We need the battery door for a small indoor robot, 50 a year. It closes an opening 204 mm wide and 126 high, with 3 mm corners, in a wall 1.6 mm thick, and should lie flush with that wall. Measure everything from the middle of the opening's lower edge.

A bought piano hinge lies on the outside along that edge. Its three M3 screws sit at 0 and 70 mm to each side, 14 mm up. A quarter-turn latch with an M10 body goes on the centre line, 113 mm up. Two plastic blocks are fixed to the inside, centred 37 mm to each side and 107 mm up, each by two 2.9 mm tapping screws 16 mm apart in a level row, driven from outside. A foam strip 180 mm long presses on the inside with 90 N, 36 mm up. The room is dry and people open the door by hand.

The door has to be flush, take 90 N near its hinge and carry bought fittings. A flat plate does that, so I cut it by laser from 1.6 mm 5052-H32 and powder coat it. It needs no bends.

The plate is 202.8 x 124.8 mm, which leaves 0.6 mm all round, and its corners repeat the opening's 3 mm radius.

Between hinge and latch the foam bends it by 90 x 36 x 77/113 = 2,208 N mm. Over the full width the section modulus is 86 mm³, so the stress is about 26 MPa. The single latch concentrates this somewhat, but the alloy yields near 190 MPa. The latch itself sees 90 x 36/113 = 29 N.

The hinge holes are 4.2 mm, for M3 clinch nuts pressed in from behind, so no loose nuts are needed. The block screws pass through 3.4 mm holes and the latch body through 10.2 mm.

The part in build123d (millimetres):

```python
"""Door."""

import math
from build123d import *

SHEET = 1.6
TRAY_Z = 142
TRAY_TOP = TRAY_Z + SHEET
BATTERY = (65, 151, 94)
BATTERY_TOP = TRAY_TOP + BATTERY[2]
DOOR_X = 102
DOOR_Z0 = 136
DOOR_Z1 = 262
DOOR_GAP = 0.6
DOOR_KEY_X = 37
DOOR_KEY_Z = BATTERY_TOP + 5.5 - DOOR_Z0
DOOR_KEY_SCREWS = (-8, 8)
HINGE_SCREW_XS = (-70, 0, 70)
HINGE_SCREW_Z = 14
LATCH_Z = 249
LATCH_D = 10
CLEAR = {3: 3.4, 4: 4.5, 5: 5.5, 6: 6.6, 8: 9}
CLINCH = {3: (4.2, 6.3, 1.5), 4: (5.4, 7.9, 2), 6: (8.7, 11, 4)}  # hole, body, height
Z = Vector(0, 0, 1)
CUT = Mode.SUBTRACT


def frame(at, z=Z, x=None):
    return Plane(origin=at, x_dir=x, z_dir=z).location


def boss(points, way, d, length, mode=Mode.ADD):
    with Locations(*[frame(p, way) for p in points]):
        Cylinder(d / 2, length, align=(Align.CENTER, Align.CENTER, Align.MIN), mode=mode)


def drill(points, way, d, depth):
    boss(points, way, d, depth, CUT)


def outline(points):
    """A face within the corners (u, v); a third number rounds that corner."""
    path = []
    for before, corner, after in zip(points[-1:] + points[:-1], points, points[1:] + points[:1]):
        p = Vector(*corner[:2])
        a, b = (Vector(*before[:2]) - p).normalized(), (Vector(*after[:2]) - p).normalized()
        half, r = math.radians(a.get_angle(b)) / 2, corner[2] if len(corner) > 2 else 0
        path.append([p + a * (r / math.tan(half)), p + (a + b).normalized() * (r / math.sin(half) - r), p + b * (r / math.tan(half))] if r else [p])
    edges = []
    for here, onward in zip(path, path[1:] + path[:1]):
        edges += [Edge.make_three_point_arc(*here)] if len(here) > 1 else []
        edges += [Edge.make_line(here[-1], onward[0])] if (here[-1] - onward[0]).length > 1e-6 else []
    return Face(Wire(edges))


def prism(points, plane, start, end, mode=Mode.ADD):
    extrude(plane.offset(start) * outline(points), end - start, dir=plane.z_dir, mode=mode)


def rounded(w, h, r, x=0, y=0):
    return [(x + i * w / 2, y + j * h / 2, r) for i, j in ((-1, -1), (1, -1), (1, 1), (-1, 1))]


DOOR_KEY_HOLES = [(s * DOOR_KEY_X + x, DOOR_KEY_Z) for s in (1, -1) for x in DOOR_KEY_SCREWS]

height = DOOR_Z1 - DOOR_Z0
with BuildPart() as door:
    prism(rounded(2 * (DOOR_X - DOOR_GAP), height - 2 * DOOR_GAP, 3, 0, height / 2), Plane.XY, -SHEET, 0)
    drill([(x, HINGE_SCREW_Z) for x in HINGE_SCREW_XS], -Z, CLINCH[3][0], SHEET)
    drill(DOOR_KEY_HOLES, -Z, CLEAR[3], SHEET)
    drill([(0, LATCH_Z - DOOR_Z0)], -Z, LATCH_D + 0.2, SHEET)

result = door.part
```
